- Carries two lift motors and a circuit board in front of a vertical mast.
- Datum: mast face; x from the head's lift screw; distances forward of the face.
- Mast: flat 18 mm plate from x -195 to 84 mm, reachable from behind.
- Motors: NEMA 23 on top, pilot 38.1 mm, screws at 47.14 mm square. Their 10 mm lead screws hang down at x 0 and -165, 34 mm forward.
- Lift nuts, 14 mm outside, strike the underside as the upper end stop.
- Two M8 sensors look down at x -42 and -122, 20 mm forward.
- Board: M3 pillars at x -160, -65 and 30, 70 and 112 mm forward.
- A wire bundle passes down along the mast between x -120 and -78.
- Covers leave 123 mm in front of the mast, but only 118 mm where they meet, between x -95 and -82. At the left front their inside is at x -193.2, with a 19.5 mm corner radius.
- Load: 600 N upward at x = 0.
- Needed: 150 a year.

The load lifts the motor off the shelf, 34 mm in front of the mast: 600 x 34 = 20.4 N m. A plain 10 mm plate of 6061-T6 is enough. Right of the wire slot 128 mm of width remain at the mast, so the stress is 20,400 / (128 x 10² / 6) = 10 MPa. Milling from plate cuts motor seats and rear edge in one set-up, which keeps both screws parallel to the mast.

Four M5 threads enter the rear edge from behind the mast. Their lever to the plate's upper edge is only 5 mm, so the two beside the loaded motor share about 4.1 kN. They must be tightened well beyond that.

Each motor has a 2 mm deep pilot recess and an 11 mm hole. The hole clears the screw, yet stops the 14 mm nut on a 1.5 mm ring. The plate reaches 117 mm forward. Its front corners are rounded to 16 mm, because a square one would hit the cover's corner on the left.

CAD program (CadQuery, mm):

```python
"""Shelf. x counts from the head's lift screw; y = 0 lies 72 mm in front of the mast face and y grows toward the mast; z counts from the bench."""

import math
import cadquery as cq


def row(pitch, count=2, middle=0):
    return [middle + pitch * (k - (count - 1) / 2) for k in range(count)]


PLATE = 10
NUT_L = 18
SLIDE_Y, SLIDE_TOP, MAST_Y = (48, 56), 390, (72, 90)
OVERRUN = 2
LIFT_X = (0, -165)
LIFT_Y = 38
SHELF_X, SHELF_FRONT, SHELF_Z = (-193, 50), -45, SLIDE_TOP + PLATE + NUT_L + OVERRUN
SHELF_TOP = SHELF_Z + PLATE
MOTORS = {23: (56.4, 56, 47.14, 38.1), 17: (42.3, 48, 31, 22)}  # NEMA size: side, length, screw pitch, pilot
HEAD_BOARD = (-65, -19)
HEAD_BOARD_HOLES = [(HEAD_BOARD[0] + x, HEAD_BOARD[1] + y) for x in row(95, 3) for y in row(42)]
LIFT_SENSORS = [(x, sum(SLIDE_Y) / 2) for x in (-42, -122)]
MOTOR_SCREW_D = 4
MOTOR_SCREWS = [(x, y) for middle in LIFT_X for x in row(MOTORS[23][2], 2, middle) for y in row(MOTORS[23][2], 2, LIFT_Y)]
SHELF_SCREW_D, SHELF_SCREW_L = 5, 30
SHELF_SCREWS = [(x, 0) for x in (-177, -153, -60, 40)]
SHELF_THREAD = math.ceil(SHELF_SCREW_L - (MAST_Y[1] - MAST_Y[0]) + 0.6 * SHELF_SCREW_D)

shelf = (
    cq.Workplane("XY", origin=(SHELF_X[0], SHELF_FRONT, SHELF_Z))
    .box(SHELF_X[1] - SHELF_X[0], MAST_Y[0] - SHELF_FRONT, PLATE, centered=False)
    .edges("|Z").edges("<Y").fillet(16)
)

# way for the wires
wire_way = (
    cq.Workplane("XY", origin=(-120, MAST_Y[0] - 10, SHELF_Z))
    .box(42, MAST_Y[1] - MAST_Y[0] + 10, PLATE, centered=False)
    .edges("|Z").fillet(7)
)
shelf = shelf.cut(wire_way)

# NEMA 23: a recess for the pilot, a way through, and four threads
shelf = (
    shelf.copyWorkplane(cq.Workplane("XY", origin=(0, 0, SHELF_TOP)))
    .pushPoints([(x, LIFT_Y) for x in LIFT_X]).cboreHole(11, MOTORS[23][3] + 0.1, 2)
    .pushPoints(MOTOR_SCREWS).hole(MOTOR_SCREW_D)
    .pushPoints(LIFT_SENSORS).hole(8)
    .pushPoints(HEAD_BOARD_HOLES).hole(3)
)

shelf_threads = (
    cq.Workplane("XZ", origin=(0, MAST_Y[0], SHELF_Z + PLATE / 2))
    .pushPoints(SHELF_SCREWS)
    .circle(SHELF_SCREW_D / 2)
    .extrude(SHELF_THREAD)
)
shelf = shelf.cut(shelf_threads)

result = shelf
```
